Background: three electrical boxes stand on the deck of an uncrewed boat. They differ in height but share one lid; 18 lids are needed a year.

The lid must
- cover a box 290 x 670 mm outside and keep out rain and jets of water;
- press a foam seal 6 mm thick down to 4 mm on the box's rim;
- pass under a latch at the middle of each long side. The latch's hook rises 5 mm off the box's wall, and its body begins 56 mm below the rim;
- stay above the charge socket on a long side of the lowest box. Its flange stands 6 mm off the wall and begins 51 mm below the rim;
- stay stiff between the latches and the corners, 340 mm away;
- slip on easily over a painted box, and lift off by hand.

Two of the boxes stand with 32 mm between their walls.

Only two latches pull the lid down, so its edges have to carry that pull to the corners. A flat sheet would lift there. I fold a flange down all four sides of a 2 mm 5052 sheet, which makes every edge a 55 mm deep beam.

The lid measures 300 x 680 mm outside. That leaves 3 mm of play round the box and puts the skirt's face 5 mm off the wall, just inside the latch's hook. With the foam at 4 mm the skirt reaches 49 mm below the rim, 7 mm clear of the latch's body and 2 mm clear of the charge socket's flange, so it can't be made much deeper.

The flanges stop 5 mm short of each corner, so the four bends don't collide and nothing is welded. The open corners do no harm, because the seal lies on the rim inside them. The lid is cut by laser, folded and powder-coated.

The part in CadQuery (millimetres):

```python
"""Lid. Upside down, as it is folded."""

import cadquery as cq

BOX_W = 290
BOX_L = 670
BOX_T = 2
LID_PLAY = 3
LID_H = 55

LID_W, LID_L = BOX_W + 2 * (LID_PLAY + BOX_T), BOX_L + 2 * (LID_PLAY + BOX_T)


def channel(plane, width, high, t):
    """A folded U, open toward +y, bent to one thickness inside."""
    w = width / 2
    return (
        cq.Workplane(plane)
        .moveTo(-w, high)
        .lineTo(-w, 2 * t)
        .tangentArcPoint((2 * t, -2 * t))
        .lineTo(w - 2 * t, 0)
        .tangentArcPoint((2 * t, 2 * t))
        .lineTo(w, high)
        .lineTo(w - t, high)
        .lineTo(w - t, 2 * t)
        .tangentArcPoint((-t, -t))
        .lineTo(2 * t - w, t)
        .tangentArcPoint((-t, t))
        .lineTo(t - w, high)
        .close()
    )


LID_CORNER = 2 * BOX_T + 1  # the flanges stop this short of each corner

result = (
    channel("YZ", LID_L, LID_H, BOX_T)
    .extrude(LID_W / 2 - LID_CORNER, both=True)
    .union(channel("XZ", LID_W, LID_H, BOX_T).extrude(LID_L / 2 - LID_CORNER, both=True))
)
```
